- Left half of the box that carries a toy robot's legs and the linkage between them. 100,000 a year.
- Datum: hip axis at the robot's mid-plane, where the right half meets it; x back, y up, z left.
- Steel shafts along z, fixed in the right half: 6 mm at (0, 0), 5 mm at (13, −6.5).
- Thigh: hub face at z 25.2. Its slot round the 5 mm shaft, 7.85 wide, runs ±13.2° about the hip; the thigh must stop at ±14°. A link turns on that shaft from z 31.
- The thigh's 9 mm lever enters 12.5 ahead of the hip.
- Slider, z 17.5 to 20.5, slotted 5.2 wide at x −8, moves ±3 along y; its 6 mm spring lies at x 0, y 11 to 26.
- Rocker: 5 mm journals along x at y 35, z 0. Its two push rods, 4 mm thick, rise from x 8.6, z ±17.5, lean outward by about 10° and leave through the top.
- Lead socket 5.7 × 7.6 × 10 at (−3.6, −11.8), fitted from outside.
- Torso: opening x −17.4 to 13.4, z ±25; an 8 mm boss, 8.8 at the frame's back wall, crosses along x at y 24.
- Load: 2.6 N m at the hip.

The hip moment of 2.6 N m meets the frame at the thigh's stop: 2,600 / 14.5 = 179 N. I stop the thigh with a post round the 5 mm shaft, 7.4 across and reaching to z 30.8. It has 0.2 mm each side in the thigh's slot, which makes 14°, and the steel inside it takes the bending.

The body is a 2 mm ABS shell, a barrel of 20 mm radius with a tower above. Both shafts run in bosses that start at z 14; 11 mm of length or more keeps them square.

Two 4.9 mm posts guide the slider, and a screwed cover on their tips keeps it in. A ribbed window beside them holds the spring's ends. The rocker's journals lie in half-bearings on the seam, so closing the frame traps it. The lead socket is pushed in down to a ledge, which takes the force of plugging in.

Two screws from the right half close the box. All of it draws along z, without slides.

CAD program (CadQuery, mm):

```python
"""Hip frame left. The origin is on the floor, 180 below the brief's datum: the hip axis lies at y 180. The axes run the same way."""

import math
import cadquery as cq

WALL, SHELL, RIB = 2.0, 2.2, 1.4               # small mouldings, the large shells, ribs
DRAFT, SKIN_DRAFT, SHUT_DRAFT = 0.7, 1.5, 3.5  # the last is for the edges of an opening along which the mould's halves shut
PILOT = 2.05                                  # holes for a 2.6 thread-forming screw
NUT_BOSS = 5.2
LAND = 2.8                                    # the straight part of a hole; the rest has draft
HIP_Z = 180
HIP_RANGE = 14
THIGH_X = 39
PIN_PLAY = 0.15
HIP_SHAFT = (6, 98)
LINK_SHAFT = (5, 78)
LINK_AT, LINK_Z, LINK_POST = (13, -6.5), (-8, 0), 7.4         # the link's shaft, from the hip; the link's ends along z, from THIGH_X; the post round that shaft, across
LEVER = 12.5
LEVER_ROOT = 9
LEAD_HOLE = (-3.6, -11.8)
LEG_PLUG = (4.5, 5.8, 6.8)
HIP_SOCKET = (5.7, 7.6, 10)
FRAME_R, FRAME_HALF = 20, 25
TOWER = (-17, 13, 226)                        # front, back, top
FRAME_SCREWS, FRAME_HUBS = [(5, 168.5, 8), (10.5, 185.5, 8)], 14
SLIDER_Z, SLIDER_X, SLIDER_POSTS, SLIDER_POST_D = (17.5, 20.5), -8, (192, 203), 5
ROCKER_Y = 215
ROCKER_PIN = 5
CENTRING_X = 0
CENTRING_WINDOW = (191, 206)
CENTRING_D = 6
TORSO_SCREWS = [(24, 288, 14), (-24, 288, 14), (30.5, 219, 6), (-30.5, 219, 6), (0, 204, 19)]


def tan(degrees):
    return math.tan(math.radians(degrees))


def polar(radius, angle, centre=(0, 0)):
    a = math.radians(angle)
    return (centre[0] + radius * math.cos(a), centre[1] + radius * math.sin(a))


def prism(x0, x1, y0, y1, z0, z1, draft=DRAFT):
    """A drafted block: true to size at z0, it narrows toward z1; with a negative draft it widens."""
    wide, high, less = x1 - x0, y1 - y0, 2 * (z1 - z0) * tan(draft)
    return (
        cq.Workplane("XY", origin=((x0 + x1) / 2, (y0 + y1) / 2, z0))
        .rect(wide, high)
        .workplane(offset=z1 - z0)
        .rect(wide - less, high - less)
        .loft(ruled=True)
    )


def turned(profile, at=(0, 0)):
    """A profile of (radius, z) revolved about an axis along Z."""
    return (
        cq.Workplane("XZ")
        .polyline(profile)
        .close()
        .revolve(360, (0, 0, 0), (0, 1, 0))
        .rotate((0, 0, 0), (0, 0, 1), 37)
        .translate((at[0], at[1], 0))
    )


def post(at, d, z0, z1, draft=DRAFT):
    """A drafted cylinder: d across at z0, it narrows toward z1; with a negative draft it widens."""
    return turned([(0, z0), (d / 2, z0), (d / 2 - (z1 - z0) * tan(draft), z1), (0, z1)], at)


def drum(at, radius, high, edge, wall, past=1.8):
    """Half a drum about Z with a round edge, `wall` inside its surface."""
    body = post(at, 2 * (radius - wall), -past, high - wall, SKIN_DRAFT)
    return body.faces(">Z").edges().fillet(edge - wall)


def slab(x0, x1, y0, y1, radius, high, wall, past=1.4):
    """Half a drafted slab with round corners, `wall` inside its surface."""
    rise = high - wall + past

    def section(inset):
        return cq.Sketch().rect(x1 - x0 - 2 * inset, y1 - y0 - 2 * inset).vertices().fillet(radius - inset)

    return (
        cq.Workplane("XY", origin=((x0 + x1) / 2, (y0 + y1) / 2, -past))
        .placeSketch(section(wall), section(wall + rise * tan(1)).moved(cq.Location(cq.Vector(0, 0, rise))))
        .loft(ruled=True)
    )


def arc_slot(centre, radius, angle, half_angle, width, z0, z1):
    """A slot on an arc about `centre`, for a pin of that width; it narrows toward z1."""
    a, b = angle - half_angle, angle + half_angle
    spare = (z1 - z0) * tan(DRAFT) / 2
    slot = cq.Workplane("XY", origin=(*centre, z0))
    for w in (width / 2 + spare, width / 2 - spare):
        slot = (
            slot.moveTo(*polar(radius + w, a))
            .threePointArc(polar(radius + w, angle), polar(radius + w, b))
            .threePointArc(polar(w, b + 90, polar(radius, b)), polar(radius - w, b))
            .threePointArc(polar(radius - w, angle), polar(radius - w, a))
            .threePointArc(polar(w, a - 90, polar(radius, a)), polar(radius + w, a))
            .close()
            .workplane(offset=z1 - z0)
        )
    return slot.loft(ruled=True)


def boss(at, d, tip):
    return post(at, d, tip, 55, -DRAFT)


def rib(x0, x1, y0, y1, tip):
    return prism(x0, x1, y0, y1, tip, 55, -DRAFT)


def pilot(at, mouth, end):
    """A tapering pilot hole with a lead-in."""
    r = PILOT / 2
    return turned([(0, mouth - 1), (r + 0.4, mouth - 1), (r + 0.4, mouth), (r, mouth + 0.4), (r, mouth + LAND),
                   (r - (end - mouth - LAND) * tan(DRAFT), end), (0, end)], at)


def bore(at, d, z0, z1, straight=LAND):
    """A through hole with a lead-in at each end; it is true to size in its middle."""
    r, spare = d / 2, (z1 - z0 - straight) / 2
    wide = r + spare * tan(DRAFT)
    return turned([(0, z0 - 0.05), (wide + 0.35, z0 - 0.05), (wide, z0 + 0.3), (r, z0 + spare), (r, z1 - spare),
                   (wide, z1 - 0.3), (wide + 0.35, z1 + 0.05), (0, z1 + 0.05)], at)


HIP = (0, HIP_Z)
HIP_LINK_AT = (LINK_AT[0], HIP_Z + LINK_AT[1])
SLIDER_MIDDLE, COVER_Z = sum(SLIDER_Z) / 2, SLIDER_Z[0] - 0.2
SOCKET_AT, SOCKET_Z = (LEAD_HOLE[0], HIP_Z + LEAD_HOLE[1]), FRAME_HALF - WALL - HIP_SOCKET[2]


def frame_skin(wall):
    front, back, top = TOWER
    above = (
        cq.Workplane(cq.Plane(origin=(0, top, 0), xDir=(-1, 0, 0), normal=(0, 1, tan(SHUT_DRAFT))))
        .workplane(offset=-wall)
        .box(120, 120, 60, centered=(True, True, False))
    )
    return (
        drum(HIP, FRAME_R + 0.3, FRAME_HALF, 2.5, wall)
        .union(slab(front - 0.2, back + 0.2, HIP_Z, top + 1, 3, FRAME_HALF - 0.4, wall))
        .cut(above)
    )


def socket_pocket():
    """The hip socket is pressed in from outside, down to a ledge."""
    wide, high = HIP_SOCKET[:2]
    return (
        cq.Workplane("XY", origin=(*SOCKET_AT, SOCKET_Z))
        .rect(wide - 0.04, high - 0.04)
        .workplane(offset=LAND)
        .rect(wide - 0.04, high - 0.04)
        .workplane(offset=FRAME_HALF - 0.5 - SOCKET_Z - LAND)
        .rect(wide + 0.2, high + 0.2)
        .workplane(offset=0.6)
        .rect(wide + 1.4, high + 1.4)
        .loft(ruled=True)
    )


def frame_half():
    (front, back, top), (x, y) = TOWER, SOCKET_AT
    posts = [(SLIDER_X, at) for at in SLIDER_POSTS]
    slide_face, link_face = SLIDER_Z[1] + 0.1, THIGH_X + LINK_Z[0] - 0.2
    window = CENTRING_D + 0.2
    wide, high = (size / 2 + RIB for size in HIP_SOCKET[:2])

    # the shell
    half = (
        frame_skin(0)
        .cut(cq.Workplane("XY").box(900, 900, 200, centered=(False, False, False)).translate((-450, -450, -200)))
        .cut(frame_skin(WALL))
    )

    # bosses and ribs that stand on the shell's inner face
    features = boss(HIP, HIP_SHAFT[0] + 3.8, FRAME_HUBS).union(boss(HIP_LINK_AT, LINK_SHAFT[0] + 3.4, FRAME_HUBS))
    for s in FRAME_SCREWS:
        features = features.union(boss(s[:2], NUT_BOSS, s[2]))
    for at in posts:
        features = features.union(boss(at, SLIDER_POST_D - 0.1, COVER_Z)).union(boss(at, 7.6, slide_face))
    features = (
        features
        .union(rib(CENTRING_X - window / 2 - RIB, CENTRING_X + window / 2 + RIB,
                   CENTRING_WINDOW[0] - RIB, CENTRING_WINDOW[1] + RIB, slide_face + 0.05))
        .union(rib(x - wide, x + wide, HIP_Z - FRAME_R - 1, y + high, SOCKET_Z - RIB))
        .union(rib(x, FRAME_SCREWS[0][0], y - 2.2, y + 2.8, SOCKET_Z))
    )
    half = half.union(features.intersect(frame_skin(WALL / 2)))
    half = half.union(post(HIP_LINK_AT, LINK_POST + 0.05, FRAME_HALF - 1.9, link_face))

    # pilots, cored down to the wall
    for s in FRAME_SCREWS:
        half = half.cut(pilot(s[:2], s[2], FRAME_HALF - SHELL - 0.1))
    for at in posts:
        half = half.cut(pilot(at, COVER_Z, 30))

    # shafts, spring window, hip socket and lever slot
    spring_window = (
        cq.Workplane("XY", origin=(CENTRING_X, sum(CENTRING_WINDOW) / 2, slide_face - 0.1))
        .rect(window, CENTRING_WINDOW[1] - CENTRING_WINDOW[0])
        .extrude(SLIDER_MIDDLE + CENTRING_D / 2 + 0.15 - (slide_face - 0.1))
    )
    plug_hole = (
        cq.Workplane("XY", origin=(x, y, SOCKET_Z - RIB - 0.5))
        .rect(LEG_PLUG[0] + 0.3, LEG_PLUG[1] + 0.3)
        .extrude(RIB + 1)
    )
    half = (
        half
        .cut(bore(HIP, HIP_SHAFT[0] + 0.05, FRAME_HUBS, FRAME_HALF))
        .cut(bore(HIP_LINK_AT, LINK_SHAFT[0] + 0.05, FRAME_HUBS, link_face))
        .cut(spring_window)
        .cut(socket_pocket())
        .cut(plug_hole)
        .cut(arc_slot(HIP, LEVER, 180, HIP_RANGE + 1, LEVER_ROOT + 0.5, 21, 27))
    )

    # the tower's open top and the holes across it
    half = half.cut(prism(front + 2.6, back - 1.9, top - 4, top + 2, -1, FRAME_HALF - 1.5))
    for at, d in ((ROCKER_Y, ROCKER_PIN + PIN_PLAY), (TORSO_SCREWS[-1][1], 9.2)):
        half = half.cut(cq.Workplane("YZ", origin=(0, at, 0)).circle(d / 2).extrude(20, both=True))
    return half


result = frame_half()
```
